Twenty small housings a year carry the radio electronics for a sensing insole on the back of a walking wearer's lower leg, which is round there with a radius of 48 mm. Inside go a lithium pouch cell of 62 × 50 × 10 mm, a foam strip that needs a 4 mm gap to press on it, and above that an 80 × 62 mm board with screws at ±36 and ±27 mm from its centre, parts up to 13 mm above its underside, a push button that comes out through the lid, a USB socket in the middle of one short edge, and a plug facing the lower long edge, 22 mm off centre toward the USB end, whose lead enters through a 5 mm grommet made for a 2 mm wall. A screwed lid closes the box, and two 2 mm cords tie it round the leg; it swings with every step and meets sweat.

The stack sets the height: 2 mm of floor, 10 of cell and 4 of foam put the board on posts at 16 mm, and walls of 32 mm leave 16 above that. A low fence keeps the cell from sliding at each step. The outline is 100 × 84 mm, which leaves the corners free for the lid's screw pillars.

I sinter it in PA12, since the arms that wrap the leg would need slides in any mould. There are two, 12 mm wide and 3 mm thick, curved to the leg's 48 mm radius and reaching 78° to each side, so the box cannot rock on the calf. Their backs stand 4 mm off the floor, and a slot there guides each cord behind its arm. The arm tips have 4 mm cross holes.

Walls are 2 mm, as the grommet asks. A 14 × 9 mm opening lets the cell charge with the lid on. The board's edge lies 8 mm behind the wall, so the plug's grip has to pass through the opening. On a 1.6 mm board the middle of a USB-C socket is about 19.2 mm above the box's underside, and a grip 6.5 mm high reaches from 16 to 22.5 mm. The opening therefore runs from 14.5 to 23.5 mm, which leaves the grip 1 mm or more above and below; if it started just over the board, at 18 mm, its sill would stop the grip by 2 mm.

Left bare, the opening would also let sweat in to the board and the cell. I ask the designer of the box's fittings for a soft rubber plug of 14 × 9 mm, with corners of 2 mm radius like the opening's and a 1.5 mm lip on each side of the 2 mm wall, that comes out only for charging. The 8 mm between wall and board leave room for the inner lip.

The model, in CadQuery:

```python
"""Heel box."""

import math
import cadquery as cq

BOX = (100, 84, 32)
HEEL_BOX_AT = (62, 160)
BOX_HOLES = [(x, y) for x in (-44.5, 44.5) for y in (-36.5, 36.5)]
LEG_Y, LEG_R, LEG_ARM_T, LEG_ARMS, CORD_D = 7, 48, 3, (-22, 24), 2  # the heel box sits on the back of the leg
RADIO_Z = 16
RADIO_HOLES = [(x, y) for x in (-36, 36) for y in (-27, 27)]
POUCH = (62, 50, 10)
LEAD_HOLE_Z = RADIO_Z + 4
GROMMET_D = 5
RADIO_PLUGS = {"J1": (-30, 17.5), "J2": (0, 17), "J3": (-22, -17)}
PILOT = 2.3  # for 2.9 thread-forming screws
ON_BASE = (True, True, False)
ALONG_X, ALONG_Y = "YZ", "ZX"  # points on them are (y, z) and (z, x)


def polar(radius, angle):
    return radius * math.cos(math.radians(angle)), radius * math.sin(math.radians(angle))


def rounded_block(length, width, height, radius, z=0):
    return (
        cq.Workplane("XY", origin=(0, 0, z))
        .box(length, width, height, centered=ON_BASE)
        .edges("|Z")
        .fillet(radius)
    )


def pins(points, diameter, start, end):
    return cq.Workplane("XY", origin=(0, 0, start)).pushPoints(points).circle(diameter / 2).extrude(end - start)


def sector(inner, outer, angle, y, width):
    """Part of a ring round the leg, to the given angle on both sides, centred on y."""
    return (
        cq.Workplane(ALONG_Y, origin=(0, y - width / 2, centre))
        .moveTo(*polar(inner, -angle))
        .threePointArc((inner, 0), polar(inner, angle))
        .lineTo(*polar(outer, angle))
        .threePointArc((outer, 0), polar(outer, -angle))
        .close()
        .extrude(width)
    )


def box_shell():
    x, y = POUCH[0] + 0.8, POUCH[1] + 0.8
    fence = rounded_block(x + 4, y + 4, 3.5, 3, z=2).cut(rounded_block(x, y, 3.5, 2, z=2))
    usb = (
        cq.Workplane(ALONG_X, origin=(-BOX[0] / 2, 0, RADIO_Z + 3))
        .rect(14, 9)
        .extrude(2)
        .edges("|X")
        .fillet(2)
    )
    return (
        rounded_block(*BOX, 6)
        .cut(rounded_block(BOX[0] - 4, BOX[1] - 4, BOX[2] - 2, 4, z=2).cut(pins(BOX_HOLES, 9, 2, BOX[2])))
        .union(pins(RADIO_HOLES, 7, 2, RADIO_Z))
        .union(fence)  # fence round the cell
        .cut(pins(RADIO_HOLES, PILOT, RADIO_Z - 9, RADIO_Z))
        .cut(usb)  # lets a USB plug's grip through to charge the cell; a rubber plug shuts it
        .cut(pins(BOX_HOLES, PILOT, BOX[2] - 9, BOX[2]))
    )


low, outer, centre = -BOX[1] / 2, LEG_R + LEG_ARM_T, LEG_Y - HEEL_BOX_AT[0]
box = box_shell()
for y in LEG_ARMS:
    arm = sector(LEG_R, outer, 78, y, 12).union(
        cq.Workplane("XY", origin=(0, y, -6)).box(20, 12, 7, centered=ON_BASE)
    )
    eye = sector(outer - 0.2, outer + CORD_D + 0.6, 30, y, CORD_D + 0.6)
    holes = cq.Workplane(ALONG_X, origin=(-60, y, centre + 18)).circle(2).extrude(120)
    box = (
        box.union(arm)  # arms round the leg
        .cut(eye)  # eye for the cord
        .cut(holes)
    )

lead = (
    cq.Workplane(ALONG_Y, origin=(0, low, 0))
    .moveTo(LEAD_HOLE_Z, RADIO_PLUGS["J3"][0])
    .circle(GROMMET_D / 2)
    .extrude(3)
)
box = box.cut(lead)  # lead

result = box
```
